This is the lower half of a clamp that holds a drone's motor mount on a round aluminium tube. The tube is nominally 25 mm but may measure 24.91. The upper half ends 0.2 mm above the tube's axis, and two M3 screws come down through it, 15.5 mm to each side of the axis. Their ends reach 23.5 mm below the axis, and lock nuts 5.5 mm across flats and 4 mm high go on from below, tightened to 0.4 N m. Two such clamps share 35 N of lift, which pulls this half up against the tube, and the grip must not slip under vibration. Each aircraft has eight, so 800 are made a year.

What matters here is that the tube is gripped before the two halves touch. I stop this half 0.2 mm below the axis too. The halves then stand 0.4 mm apart on a nominal tube, and even one of 24.91 mm is squeezed first.

The block is 38 mm wide and 14.3 mm high, with a half-round seat of 25 mm diameter. That leaves 2 mm under the tube. The 3.2 mm holes clear the screws, with 1.4 mm of metal toward the tube and 1.9 mm outside. A thickness of 6 mm along the tube is enough for the nut's 5.5 mm flats. With the nut on, the screw still stands out 5 mm, so the locking part is fully engaged.

It is milled from 6061, with the lower corners rounded to 1 mm, and anodised black.

The part in build123d (millimetres):

```python
"""Lower clamp, drawn upside down: the tube's axis is x, and z points down from it."""

import math
from build123d import *

M3 = 3
M3_FREE = 3.2
DOWEL_PRESS = 0.02  # for a dowel in the upper half only; this half has none
TUBE_D = 25
CLAMP_W = 38
CLAMP_H = 14.5
CLAMP_T = 6
CLAMP_GAP = 0.2
CLAMP_SCREW_Y = 15.5
CLAMP_DOWEL = 2


def outline(points):
    """A face through corners (x, y) or (x, y, radius)."""
    ends, edges = [], []
    for k, p in enumerate(points):
        here = Vector(p[:2])
        a, b = ((Vector(q[:2]) - here).normalized() for q in (points[k - 1], points[(k + 1) % len(points)]))
        if len(p) > 2 and p[2]:
            half = math.radians(a.get_angle(b)) / 2
            reach = p[2] / math.tan(half)
            ends.append((here + a * reach, here + b * reach))
            edges.append(Edge.make_three_point_arc(ends[-1][0], here + (a + b).normalized() * (p[2] / math.sin(half) - p[2]), ends[-1][1]))
        else:
            ends.append((here, here))
    edges += [Edge.make_line(a[1], b[0]) for a, b in zip(ends, ends[1:] + ends[:1]) if (a[1] - b[0]).length > 1e-6]
    face = Face(Wire.combine(edges)[0])
    return face if face.normal_at().Z > 0 else -face


def drill(plane, points, d, depth):
    """Holes from a plane along its normal, in the part being built."""
    with BuildSketch(plane, mode=Mode.PRIVATE) as holes:
        with Locations(*points):
            Circle(d / 2)
    extrude(holes.sketch, amount=depth, mode=Mode.SUBTRACT)


def clamp_face():
    with BuildSketch() as face:
        add(outline([(-CLAMP_W / 2, CLAMP_GAP), (CLAMP_W / 2, CLAMP_GAP), (CLAMP_W / 2, CLAMP_H, 1), (-CLAMP_W / 2, CLAMP_H, 1)]))
        Circle(TUBE_D / 2, mode=Mode.SUBTRACT)
    return face.sketch


tapped = 0

screws = [(0, CLAMP_SCREW_Y), (0, -CLAMP_SCREW_Y)]
with BuildPart() as clamp:
    with BuildSketch(Plane.YZ):
        add(clamp_face())
    extrude(amount=CLAMP_T / 2, both=True)
    drill(Plane.XY, screws, M3, CLAMP_H)
    drill(Plane.XY, screws, M3_FREE, CLAMP_H - tapped)
    if tapped:
        drill(Plane.XY, [(0, 0)], CLAMP_DOWEL - DOWEL_PRESS, CLAMP_H)

result = clamp.part
```
